The cap closes the housing of a swivelling ball, 25.4 mm in diameter, that carries a hand tool. It also ends the tool's tilt. Heights are from the ball's centre.

- It sits on a 60 mm seat ring at −2.5 mm. A 34.9 mm collar on that ring rises to +7.6 mm and locates the cap.
- The upper bearing ring's back is at +6 mm. A 25 × 2.5 mm O-ring on it acts as a spring and must be squeezed to 1.9 mm, which gives about 110 N.
- A round neck, 14 mm in diameter, rises from the ball at +10.5 to +14.5 mm along the tool's axis. A wider hexagon follows. The cap must stop the neck at 20 degrees, in every direction.
- Stop load: 0.5 kN sideways.
- Six M5 studs on a 50 mm circle end at +20.5 mm and take washers and nuts 5.7 mm high.
- It stands in room air. Fifty are needed yearly.

Two faces matter here: the pocket roof that loads the spring O-ring, and the mouth that stops the neck. I turn both from 304 bar, 60 mm across, and drill the stud holes on the mill.

The pocket is 35 mm wide and 10.4 mm deep. That puts its roof at +7.9 mm, 1.9 mm above the bearing, and clears the collar by 0.3 mm, so the cap clamps down on the seat ring's flange.

The top is at +10.5 mm, a total height of 13 mm. There the mouth is 22.5 mm wide, and its upper 1.2 mm flares at 20 degrees. The leaning neck therefore lies along the flare and does not bite on an edge. The hexagon is still 0.7 mm above the cap at that angle. Below the flare the opening is 21.7 mm, which keeps the steel 0.7 mm from the ball.

The part in CadQuery (millimetres):

```python
"""Socket cap. Z = 0 is its underside, 2.5 mm below the ball's centre."""

from math import cos, radians, tan
import cadquery as cq

SMALL_EDGE = 0.3
HOUSING_D = 60
CAP_H = 13
STUD_N = 6
STUD_CIRCLE = 50
STUD_START = 30
STUD_CLEAR = 5.5
BALL_RISE = 2.5  # centre above the seam under the cap
BEARING_BACK = 6
PRELOAD_GAP = 1.9  # 110 N on the bedded rings: 0.5 Nm of drag against 0.11 Nm of weight
CAP_POCKET_D, CAP_LIP_H = 35, 1.2
TILT_MAX = 20  # the mouth stops the neck here
NECK_D = 14
FLARE = 2 * tan(radians(TILT_MAX))
MOUTH_D = NECK_D / cos(radians(TILT_MAX)) + (CAP_H - BALL_RISE) * FLARE
LIP_D = MOUTH_D - CAP_LIP_H * FLARE
CAP_POCKET_H = BALL_RISE + BEARING_BACK + PRELOAD_GAP

cap = (
    cq.Workplane("XZ")
    .polyline([
        (CAP_POCKET_D / 2, 0),
        (HOUSING_D / 2, 0),
        (HOUSING_D / 2, CAP_H),
        (MOUTH_D / 2, CAP_H),
        (LIP_D / 2, CAP_H - CAP_LIP_H),
        (LIP_D / 2, CAP_POCKET_H),
        (CAP_POCKET_D / 2, CAP_POCKET_H),
    ])
    .close()
    .revolve(360, (0, 0), (0, 1))
)

# both outer rims and the pocket's open rim
cap = (
    cap.faces("<Z or >Z")
    .edges("%CIRCLE")
    .filter(lambda e: e.radius() > CAP_POCKET_D / 2 - 0.001)
    .chamfer(SMALL_EDGE)
)

cap = (
    cap.faces("<Z")
    .workplane(origin=(0, 0, 0))
    .polarArray(STUD_CIRCLE / 2, STUD_START, 360, STUD_N)
    .hole(STUD_CLEAR)
)

result = cap
```
